The battery box of a test aircraft needs its floor and its two short ends. Two flat long walls, 300 x 198 mm, close the sides 162 mm apart and are welded on. Datum: the middle of the floor, x across and y along.

Inside stand four packs of 2.78 kg, 105 mm wide and centred at x = 21, y = ±34.5 and ±103.5. Each is held by a 22 mm strap that passes under the floor, 17 mm toward +y from its pack's middle. Four contactors of 0.23 kg sit at x = -56, 7 mm toward -y from the packs' middles, each with two M5 screws from below, 30 mm apart along y.

The lid is screwed to both ends with M4, 118 mm up, from outside only. The box stands on 3 mm feet under its ends. A hard landing gives 4 g. Four a year.

Floor and ends make one strip, so I cut it from 1.5 mm 5052-H32 by laser and fold it twice. That saves two welds, and this alloy bends and welds well. It is 162 mm wide, to fit between the walls. The ends rise 196 mm, 2 mm below the walls' tops, so the lid rests on the walls.

Packs and contactors weigh 12 kg, or 470 N at 4 g. The long walls act as deep beams, so the floor only has to span the 162 mm between them. At the row of strap slots, where 196 mm of its length remains, that gives about 110 MPa against a yield of about 160.

The slots are 26 x 4 mm, one each side of every pack. Contactor holes are 5.5 mm. Each end has a 5.4 mm hole for a clinch nut, because nobody can hold a nut inside the closed box.

The part in build123d (millimetres):

```python
"""Box shell."""

from build123d import *

STRAP_W = 22
CLEAR = {3: 3.4, 4: 4.5, 5: 5.5, 6: 6.6, 8: 9}  # clearance holes
BOX_W = 165
BOX_L = 300
BOX_H = 198
BOX_T = 1.5
BOX_BEND = 1.5
LID_SCREW = 80
PACK, PACK_X, PAD_T = (105, 66, 165), 21, 3
PACK_YS = [(k - 1.5) * (PACK[1] + PAD_T) for k in range(4)]
PACK_STRAPS, STRAP_SLOT = [y + 17 for y in PACK_YS], (STRAP_W + 4, 4)
LEAD_PITCH = 14
CONTACTOR_X = -56
CONTACTOR_HOLES = 30
CONTACTOR_YS = [y - LEAD_PITCH / 2 for y in PACK_YS]
CONTACTOR_SCREWS = [(CONTACTOR_X, y + s * CONTACTOR_HOLES / 2) for y in CONTACTOR_YS for s in (-1, 1)]
FACES = {"+X": (1, 0, 0), "-X": (-1, 0, 0), "+Y": (0, 1, 0), "-Y": (0, -1, 0), "+Z": (0, 0, 1), "-Z": (0, 0, -1)}
UP = FACES["+Z"]


def at(point, z=UP, x=None):
    return Location(Plane(origin=point, z_dir=z, x_dir=x))


PACK_SLOTS = [(PACK_X + s * (PACK[0] + STRAP_SLOT[1] - 1) / 2, y) for y in PACK_STRAPS for s in (-1, 1)]
CLINCH_HOLES = {4: 5.4, 5: 6.4}


def folded(corners, t, inner):
    """The edge view of a bent strip, from the corners of its middle line."""
    with BuildSketch() as edge:
        with BuildLine():
            FilletPolyline(*corners, radius=inner + t / 2)
        trace(line_width=t)
    return edge.sketch.clean()


SHELL_W, SHELL_H = BOX_W - 2 * BOX_T, BOX_H - 2

y, z = (BOX_L - BOX_T) / 2, BOX_T / 2
with BuildPart() as part:
    extrude(Plane.YZ * folded([(-y, SHELL_H), (-y, z), (y, z), (y, SHELL_H)], BOX_T, BOX_BEND), SHELL_W / 2, both=True)
    with Locations(at((0, 0, BOX_H - LID_SCREW), FACES["+Y"])):
        Hole(CLINCH_HOLES[4] / 2)
    with BuildSketch():
        with Locations(*CONTACTOR_SCREWS):
            Circle(CLEAR[5] / 2)
        with Locations(*PACK_SLOTS):
            SlotOverall(*STRAP_SLOT, rotation=90)
    extrude(amount=BOX_T, mode=Mode.SUBTRACT)

result = part.part
```
